Two servo motors behind a robot's elbow each drive a shaft through a toothed belt. Each needs a mount on the casting's rear wall that lets the fitter slip the belt on and then tension it.

Datum: the motor's axis in its nominal place.
- Motor: 140 mm square flange, 16 mm thick, with a 130 mm pilot 4 mm high and four 11 mm holes on a 165 mm circle at 45°. It weighs 11.5 kg and overhangs by 182 mm.
- Casting: a flat machined face, with nothing standing proud of it within 232 x 170 mm, and four M8 threads at ±83 mm across and ±55 mm along the belt's direction, round a 124 mm opening.
- Movement: 5 mm toward the driven shaft, 2 mm away from it.

The peak torque is 22 N m on a 75 mm pulley. The fixing must be reached with the motor in place. 3,000 a year.

The motor has to slide by 7 mm and then stay put. A flat plate between motor and wall does this with slots alone. It is laser cut from 9.53 mm S355, then tapped and blackened.

The plate measures 196 x 144 mm. Its width puts the wall screws 83 mm out, beyond the motor's flange at 70 mm, so a key reaches them with the motor on. The four slots are 9 mm wide for M8 and 7 mm long between centres. They are set 1.5 mm off the nominal place, away from the driven shaft, which gives 5 mm of travel inward and 2 mm outward.

At peak the belt's two strands differ by 22 / 0.0375 = 590 N, and the plate must hold their sum. Even with each strand set to 590 N, twice what keeps the slack one from going loose, that is 1.2 kN. Four M8 screws at 17 kN and 0.15 friction hold 10 kN.

The motor is screwed into four M10 threads through the plate. Steel is right here, because only 9 mm of thread engage. A 130.3 mm hole centres the pilot.

CAD program (build123d, mm):

```python
"""Motor plate."""

import math
from collections import namedtuple
from build123d import *

STOCK = 3
LEAD_IN = 0.5
PITCH = {3: 0.5, 4: 0.7, 5: 0.8, 6: 1, 8: 1.25, 10: 1.5, 12: 1.75, 16: 2, 20: 2.5, 24: 3}
CLEARANCE = {3: 3.4, 4: 4.5, 5: 5.5, 6: 6.6, 8: 9, 10: 11, 12: 13.5, 16: 17.5, 20: 22, 24: 26}
Z = Vector(0, 0, 1)
ORIGIN = Location()


def polar(radius, angle):
    return radius * math.cos(math.radians(angle)), radius * math.sin(math.radians(angle))


def up(z):
    return Pos(0, 0, z)


def down(z=0):
    """At height z, looking the other way."""
    return Pos(0, 0, z) * Rot(180, 0, 0)


def bolt_circle(place, diameter, count, start=0):
    return [place * Pos(*polar(diameter / 2, start + 360 * k / count)) for k in range(count)]


Drilling = namedtuple("Drilling", "place d depth kind pitch spot", defaults=("drill", 0, None))
Seat = namedtuple("Seat", "place d height cored hole fit", defaults=(None, 0, False))
Pad = namedtuple("Pad", "place length width corner", defaults=(0,))
Key = namedtuple("Key", "width height length sunk")
NOTCH_D = 6


def tapped(places, d, depth, spot=None, pitch=None):
    return [Drilling(place, d, depth, "tap", pitch or PITCH[d], spot) for place in places]


Motor = namedtuple("Motor", "flange flange_t body corners length pilot circle screw shaft shaft_l key key_z")
WRIST_MOTOR = Motor(140, 16, 132, 146, 182, 130, 165, 10, 19, 60, Key(6, 6, 25, 3.5), 44)
MOTOR_PLATE, PLATE_SLIDE = (196, 144, 9.53), (-5, 2)
PLATE_SCREWS = [Pos(x, y) for x in (-83, 83) for y in (-55, 55)]
MOTOR_PLATE_CUTS = tapped(bolt_circle(up(MOTOR_PLATE[2]), WRIST_MOTOR.circle, 4, 45), WRIST_MOTOR.screw, 13)


def barrel(d, z0, z1, place=ORIGIN, mode=Mode.ADD, draft=0):
    """A cylinder from z0 to z1 along a place's axis; with draft it widens toward z0."""
    on = (Align.CENTER, Align.CENTER, Align.MIN)
    with Locations(place * up(z0)):
        if draft:
            Cone(d / 2 + (z1 - z0) * math.tan(math.radians(draft)), d / 2, z1 - z0, align=on, mode=mode)
        else:
            Cylinder(d / 2, z1 - z0, align=on, mode=mode)


def bore(d, z0, z1, place=ORIGIN):
    barrel(d, z0, z1, place, Mode.SUBTRACT)


def rounded(length, width, radius):
    with BuildSketch() as sketch:
        RectangleRounded(length, width, radius) if radius else Rectangle(length, width)
    return sketch.sketch


def prism(sketch, z0, z1, place=ORIGIN, mode=Mode.ADD, edge=0):
    """A sketch extruded from z0 to z1 along a place's axis, its end edges rounded by edge."""
    with BuildPart() as block:
        extrude(up(z0) * sketch, z1 - z0, dir=Z)
        if edge:
            ends = block.edges().group_by(Axis.Z)
            fillet(ends[0] + ends[-1], edge)
    add(place * block.part, mode=mode)


def pilot_depth(hole):
    return hole.depth + 2 * hole.pitch


def machine(cuts):
    """Takes seats, pads and holes out of the piece."""
    def plug(place, d, z0, z1):
        return place * up(z0) * Solid.make_cylinder(d / 2, z1 - z0)

    for cut in cuts:
        if isinstance(cut, Seat):
            bore(cut.d, 0, cut.height, cut.place)
        elif isinstance(cut, Pad):
            prism(rounded(cut.length, cut.width, cut.corner), 0, STOCK, cut.place, Mode.SUBTRACT)
    for seat in [cut for cut in cuts if isinstance(cut, Seat) and cut.fit]:
        barrel(seat.d - 1, 0, LEAD_IN + 0.5, seat.place * down(seat.height), Mode.SUBTRACT, 45)
    holes = [cut for cut in cuts if isinstance(cut, Drilling)]
    for hole in [h for h in holes if h.kind == "notch"]:
        barrel(1, -0.5, (NOTCH_D - 1) / 2, hole.place * down(), Mode.SUBTRACT, 45)
    for tools in ([plug(h.place, h.spot[0], 0, h.spot[1]) for h in holes if h.spot],
                  [plug(h.place, h.d - h.pitch, -pilot_depth(h), 0) for h in holes if h.pitch],
                  [plug(h.place, h.d, -h.depth, 0.5) for h in holes if h.pitch],
                  [plug(h.place, h.d, -h.depth, 0.5) for h in holes if not h.pitch]):
        if tools:
            add(tools, mode=Mode.SUBTRACT)


def motor_plate_blank():
    inward, outward = PLATE_SLIDE
    with BuildSketch() as blank:
        RectangleRounded(*MOTOR_PLATE[:2], 18)
        Circle(WRIST_MOTOR.pilot / 2 + 0.15, mode=Mode.SUBTRACT)
        with Locations(*[at * Pos(0, -(inward + outward) / 2) for at in PLATE_SCREWS]):
            SlotCenterToCenter(outward - inward, CLEARANCE[8], rotation=90, mode=Mode.SUBTRACT)
    return blank.sketch


with BuildPart() as plate:
    extrude(motor_plate_blank(), MOTOR_PLATE[2])
    machine(MOTOR_PLATE_CUTS)

result = plate.part
```
